Where a scanner slot runs round a vehicle's corner, it needs a floor and a ceiling. This part closes the space between the outer corner cover and the slot's back wall.

Datum: the centre of the corner's 70 mm radius; x and y point outward.

- Outer cover: 2 mm sheet, outer face at x = 70 and y = 70 mm, joined by the 70 mm round; both legs end at −164 mm
- This part lies on the cover's edge and is welded to it along the straight legs
- Back wall: face at x = −5 mm from y = −164 to −80, then straight across to (−80, −5), then along y = −5 mm
- The back wall is fitted first and mustn't be scraped
- No load but its own weight
- 180 a year, some used as floor, some as ceiling

A flat piece is all that's needed, since the cover it is welded to gives it stiffness. I cut it by laser from 2 mm DC01, the same thickness as the cover, and powder-coat both together after welding.

Its outer edge follows the cover's outer face exactly, with the same 70 mm round, so the joint is flush from outside. The inner edge copies the back wall's three straight runs but stays clear of them: by 1.5 mm along the legs and about 2 mm across the chamfer. The corner can then be put on and taken off without scraping the wall's paint.

That makes an angled strip 73.5 wide along the legs. It is the same on both faces and has no holes, so one blank serves as floor or ceiling.

The model, in build123d:

```python
"""Corner sill."""

from build123d import *

CORNER_R = 70
SKIN, SEAM_GAP, SEAM_BACK = 2, 2, 235
CORNER_LEG = SEAM_BACK - CORNER_R - SEAM_GAP / 2
SLOT_DEPTH = 75
SLOT_CHAMFER = 75
SILL_GAP = 1.5
SCANNER_W = 60
CUT = Mode.SUBTRACT


def outline(points, plane=Plane.XY):
    """A closed outline; a corner with a third number is rounded to that radius."""
    area = sum(a[0] * b[1] - b[0] * a[1] for a, b in zip(points, [*points[1:], points[0]]))
    with BuildSketch() as sketch:
        Polygon(*[p[:2] for p in (points if area > 0 else points[::-1])], align=None)
        for x, y, radius in (p for p in points if len(p) == 3):
            fillet(sketch.vertices().sort_by_distance((x, y, 0))[0], radius)
    return plane * sketch.sketch


def oblong(size, radius=0, at=((0, 0),), z=0):
    """Rectangles about the given points, at height z."""
    with BuildSketch(Plane.XY.offset(z)) as sketch:
        with Locations(*at):
            RectangleRounded(*size[:2], radius) if radius else Rectangle(*size[:2])
    return sketch.sketch


def span(x0, x1, y0, y1, radius=0, z=0):
    return oblong((x1 - x0, y1 - y0), radius, [((x0 + x1) / 2, (y0 + y1) / 2)], z)


def liner_corner_path(gap=0):
    face = CORNER_R - SLOT_DEPTH + gap
    return [(face, -CORNER_LEG), (face, face - SLOT_CHAMFER), (face - SLOT_CHAMFER, face), (-CORNER_LEG, face)]


scanner = False

with BuildPart() as flange:
    extrude(outline([(CORNER_R, -CORNER_LEG), (CORNER_R, CORNER_R, CORNER_R), (-CORNER_LEG, CORNER_R), *liner_corner_path(SILL_GAP)[::-1]]), amount=SKIN)
    if scanner:
        side = SCANNER_W / 2 + 2
        extrude(Rot(0, 0, 45) * span(-4 * side, side, -side, side, 8), amount=SKIN, mode=CUT)

result = flange.part
```
